Behind the bridge beam of a stone saw, a drag chain takes cables and a water hose to the moving head. Its lower run needs something to lie on.

Measure from the beam's middle, positive to the right. Four welded arms, each 60 wide with a level top, stand at -1950, -650, 650 and 1950. The chain is 100 wide and 50 high. Its fixed end sits at 250 and is held by two M6 screws, 25 to each side of the chain's middle line. From there it lies to the left, and its bend reaches about -2100 when the head is at that end. The cables come in over the right end and run to the fixed end. The trucks' plates stand at -2200 and 2200.

Allow 10 kg per metre where the chain lies double. The chain must not wander sideways. Water drips on everything here. We build 60 saws a year.

The chain needs a floor and two sides for nearly the whole length of the beam, so a channel does the job: 120 wide, 70 high, 3 thick, sawn from cold-formed S235 section and welded to the arms.

Inside it is 114 wide, which leaves the 100 chain 7 on each side. The sides rise 67 above the floor, 17 higher than the chain, so it cannot climb out.

The sides also carry the span. A flat 3 mm strip between arms 1300 apart would sag about 65 mm under 0.1 N/mm. The channel, at 383,000 mm⁴, sags 0.05 mm.

It is 4300 long. That covers the chain's bend at the left, holds the cables at the right, and stops 50 short of each truck. The only machining is two 6.6 holes at 250 for the chain's end. The open ends let water run out.

The model, in build123d:

```python
"""Chain tray."""

import math
from build123d import *

CLEAR = {3: 3.4, 4: 4.5, 5: 5.5, 6: 6.6, 8: 9, 10: 11, 12: 13.5, 16: 17.5, 20: 22}  # clearance holes


def grid(xs, ys):
    return [(x, y) for x in xs for y in ys]


def both(a):
    return (-a, a)


def shifted(points, x, y):
    return [(p[0] + x, p[1] + y, *p[2:]) for p in points]


TRAY = (120, 70, 3)
TRAY_L = 4300
CHAIN_FIXED_X = 250
CHAIN_SCREWS = grid([0], both(25))
MIDDLE_DOWN = (Align.CENTER, Align.CENTER, Align.MAX)


def outline(points):
    """A face through corners (x, y), or (x, y, radius) where they are rounded."""
    path = []
    for k, p in enumerate(points):
        here, before, after = (Vector(*q[:2]) for q in (p, points[k - 1], points[(k + 1) % len(points)]))
        if len(p) == 2:
            path.append([here])
            continue
        a, b = (before - here).normalized(), (after - here).normalized()
        half = math.radians(a.get_angle(b)) / 2
        leg = p[2] / math.tan(half)
        path.append([here + a * leg, here + (a + b).normalized() * (p[2] / math.sin(half) - p[2]), here + b * leg])
    edges = []
    for corner, following in zip(path, path[1:] + path[:1]):
        if len(corner) == 3:
            edges.append(Edge.make_three_point_arc(*corner))
        edges.append(Edge.make_line(corner[-1], following[0]))
    face = Face(Wire(edges))
    return face if face.normal_at().Z > 0 else -face


def channel(w, h, wall):
    """Section of a channel, the middle of its back at the origin."""
    return outline([(-w / 2, 0), (w / 2, 0), (w / 2, h), (w / 2 - wall, h), (w / 2 - wall, wall), (wall - w / 2, wall), (wall - w / 2, h), (-w / 2, h)])


def drill(plane, points, d, depth):
    """Holes down from a plane."""
    with Locations(*[plane.location * Pos(*p) for p in points]):
        Cylinder(d / 2, depth, align=MIDDLE_DOWN, mode=Mode.SUBTRACT)


with BuildPart() as tray:
    extrude(Plane.YZ * channel(*TRAY), amount=TRAY_L / 2, both=True)
    drill(Plane.XY.offset(TRAY[2]), shifted(CHAIN_SCREWS, CHAIN_FIXED_X, 0), CLEAR[6], TRAY[2])

result = tray.part
```
